A lift arm at the front of a tracked carrier swings through 26 degrees on this pin, which stands out from the hull's side. All distances run outward from the hull's outer face: a fixed boss of 40 mm bore reaches from -28 to 27.5 mm, and the arm's bronze bush, also of 40 mm bore, from 28 to 64 mm. A vertical M10 bolt through the boss at 13.5 mm must hold the pin, and the pin must keep the arm from sliding off. The worst load is 35 kN, centred at 48 mm and within about 25 degrees of horizontal. The bush is greased from outside through an M6 nipple, in mud and wet grass. We need 400 pins a year.

The pin is a short cantilever. Its load acts 20.5 mm beyond the boss, so it bends with 35,000 × 20.5 = 0.72 kN m. On a diameter of 39.85 mm that is about 116 MPa, which C45 carries without hardening. The 0.15 mm under the bores lets it slide in and leaves room for grease.

I turn it from bar, with a head 56 mm across and 8 mm thick that keeps the arm on. Under the head it is 92.5 mm long, which fills the boss to its inner end, and a 2 mm chamfer leads it in.

The 11 mm cross hole for the bolt lies 51 mm from the head, inside the boss. It runs vertically, close to the neutral plane of the mostly horizontal load, so it costs little strength. Grease enters at the head's centre, runs along a 5 mm bore and leaves through a 3 mm cross hole in the middle of the arm. Zinc plating keeps rust off.

The model, in build123d:

```python
"""Pivot pin. z = 0 is under the head, 64.5 mm out from the hull's outer face; z points outward and y is vertical."""

from build123d import *

CLEAR = {3: 3.4, 4: 4.5, 5: 5.5, 6: 6.6, 8: 9, 10: 11, 12: 13.5, 16: 17.5}
HULL_X = 282
SIDE_T = 8
ARM_X = 338
PIVOT_D = 40
BUSH_FLANGE = (60, 4)
SPIGOT_L = 28
ARM_BOSS = (76, 32)  # it carries the bush
PIVOT_PLAY = 0.15
GREASE_WAY = (5, 3)
PIVOT_HEAD, CROSS_BOLT = (56, 8), 14  # the pin's head, and its bolt from the end of the boss


def pierce(plane, points, d, depth=20):
    """Round holes through a wall of the open part, at points of the plane."""
    with Locations(*[plane.location * Pos(*p[:2]) for p in points]):
        Cylinder(d / 2, 2 * depth, mode=Mode.SUBTRACT)


def turned(profile):
    """A solid of revolution about z; the profile is (diameter, z), and a third number chamfers that corner."""
    with BuildPart() as part:
        with BuildSketch(Plane.XZ) as half:
            Polygon(*[(p[0] / 2, p[1]) for p in profile], align=None)
            for p in profile:
                if len(p) > 2:
                    chamfer(half.vertices().sort_by_distance((p[0] / 2, p[1], 0))[0], p[2])
        revolve(axis=Axis.Z)
    return part.part


BOSS_L = ARM_X - ARM_BOSS[1] / 2 - BUSH_FLANGE[1] - HULL_X - SIDE_T - 0.5
PIVOT_HEAD_X = ARM_X + ARM_BOSS[1] / 2 + 0.5
PIVOT_BOLT_X = HULL_X + SIDE_T + BOSS_L - CROSS_BOLT

d, length = PIVOT_D - PIVOT_PLAY, PIVOT_HEAD_X - HULL_X - SIDE_T + SPIGOT_L
along, across = GREASE_WAY
with BuildPart() as part:
    add(turned([(0, -length), (d, -length, 2), (d, 0), (PIVOT_HEAD[0], 0), (*PIVOT_HEAD, 1), (6, PIVOT_HEAD[1]), (6, -2), (along, -2), (along, -20), (0, -20)]))
    pierce(Plane.XZ, [(0, PIVOT_BOLT_X - PIVOT_HEAD_X)], CLEAR[10], d)
    pierce(Plane.XZ, [(0, ARM_X - PIVOT_HEAD_X)], across, d)

result = part.part
```
